The roof of a racing quadcopter's frame ties together four posts with M3 threads, which stand at (±22, ±21) mm from its centre, and protects two warm circuit boards below. In front (negative y) a camera housing comes up to roof level and needs a clear circle of 24 mm diameter about (0, -32). Behind, aerial tubes rise past at (±18, 31). A 1.5 g radio receiver is taped underneath, so the roof mustn't screen radio. Upside-down crashes bring about 235 N, shared by the posts. The yearly quantity is 300.

Radio rules out metal and carbon, so the roof is 2 mm phenolic laminate, drilled and routed.

Ears of 3.8 mm radius leave 2.2 mm of material round each 3.2 mm screw hole. Between them the sides draw in to 39.6 mm. The front edge has a round bay of 12.3 mm radius for the camera housing, with a horn on either side. The tail is an arc of 22 mm radius that ends at y = 27, short of the aerial tubes.

Warm air leaves through 27 holes of 3 mm on a 5.2 mm triangular grid. The webs between them are 2.2 mm wide, so the field still works as a plate. Short slots fill the grid's edge and bring the open area to about 230 mm², of which the receiver covers about a quarter. There is also a 6 mm hole near the tail and a 2 mm hole near each front ear.

The part in build123d (millimetres):

```python
"""Top plate."""

import math
from build123d import *

POST = (22, 21)  # the posts, from the centre
CORNERS = [(1, -1), (-1, -1), (-1, 1), (1, 1)]
M3_CLEAR = 3.2
PLATE_T = 2
TOP_EAR_R, TOP_WAIST = 3.8, 36
HORN, HORN_R, NOTCH_R = (12, -27), 0.8, 11.5
TAIL_Y, TAIL_R, TAIL_BLEND = 5, 22, 10
TAIL_HOLE_Y, TAIL_HOLE_D = 22, 6
VENT_D, VENT_PITCH, VENT_SLOT = 3, 5.2, 1.5
VENT_ROW = VENT_PITCH * math.sin(math.radians(60))
VENT_TIP, VENT_TIP_D = (15, -17.5), 2


def nest(first, second, radius):
    """The hollow of that radius which touches two lobes (centre, radius), met in this order going anticlockwise."""
    (a, ra), (b, rb) = first, second
    span = math.dist(a, b)
    spread = math.acos(((ra + radius) ** 2 + span**2 - (rb + radius) ** 2) / (2 * (ra + radius) * span))
    way = math.atan2(b[1] - a[1], b[0] - a[0]) - spread
    return (a[0] + (ra + radius) * math.cos(way), a[1] + (ra + radius) * math.sin(way)), -radius


def belt(rounds):
    """The face inside a belt laid anticlockwise round lobes (radius > 0) and hollows (radius < 0)."""
    ways = []
    for (a, ra), (b, rb) in zip(rounds, rounds[1:] + rounds[:1]):
        lean = (rb - ra) / math.dist(a, b)
        ways.append(math.degrees(math.atan2(b[1] - a[1], b[0] - a[0]) - math.asin(round(lean, 12))))
    with BuildSketch(mode=Mode.PRIVATE) as face:
        with BuildLine():
            arcs = []
            for k, (centre, r) in enumerate(rounds):
                turn = math.copysign(1, r)
                arcs.append(CenterArc(centre, abs(r), ways[k - 1] - 90 * turn, turn * (turn * (ways[k] - ways[k - 1]) % 360)))
            for arc, following in zip(arcs, arcs[1:] + arcs[:1]):
                if (arc @ 1 - following @ 0).length > 1e-4:
                    Line(arc @ 1, following @ 0)
        make_face()
    return face.sketch


def corners(x, y):
    return [(sx * x, sy * y) for sx, sy in CORNERS]


def top_plate_outline():
    front_left, front_right, rear_right, rear_left = [(at, TOP_EAR_R) for at in corners(*POST)]
    horn_left, horn_right, tail = (HORN, HORN_R), ((-HORN[0], HORN[1]), HORN_R), ((0, TAIL_Y), TAIL_R)
    return belt([front_left, nest(front_left, rear_left, TOP_WAIST), rear_left, nest(rear_left, tail, TAIL_BLEND), tail,
                 nest(tail, rear_right, TAIL_BLEND), rear_right, nest(rear_right, front_right, TOP_WAIST), front_right,
                 horn_right, nest(horn_right, horn_left, NOTCH_R + HORN_R), horn_left])


VENTS = [(k * VENT_PITCH, row * VENT_ROW) for row in (-2, 0, 2) for k in range(-2, 3)]
VENTS += [((k + 0.5) * VENT_PITCH, row * VENT_ROW) for row in (-1, 1) for k in range(-2, 2)]
VENTS += corners(2.5 * VENT_PITCH, 3 * VENT_ROW)
VENT_CLIP = (VENT_D - VENT_SLOT) / 2  # the holes at the field's edge are half holes, routed as short slots
SIDE_VENTS = corners(2.5 * VENT_PITCH - VENT_CLIP, VENT_ROW)
END_VENTS = corners(1.5 * VENT_PITCH, 3 * VENT_ROW - VENT_CLIP) + [(s * VENT_PITCH / 2, 3 * VENT_ROW - VENT_CLIP) for s in (1, -1)]
TIP_VENTS = [(s * VENT_TIP[0], VENT_TIP[1]) for s in (1, -1)]

with BuildPart() as plate:
    extrude(top_plate_outline(), PLATE_T)
    with Locations(*corners(*POST)):
        Hole(M3_CLEAR / 2)
    with Locations((0, TAIL_HOLE_Y)):
        Hole(TAIL_HOLE_D / 2)
    with Locations(*VENTS):
        Hole(VENT_D / 2)
    with Locations(*TIP_VENTS):
        Hole(VENT_TIP_D / 2)
    with BuildSketch():
        with Locations(*SIDE_VENTS):
            SlotOverall(VENT_D, VENT_SLOT, rotation=90)
        with Locations(*END_VENTS):
            SlotOverall(VENT_D, VENT_SLOT)
    extrude(amount=PLATE_T, mode=Mode.SUBTRACT)

result = plate.part
```
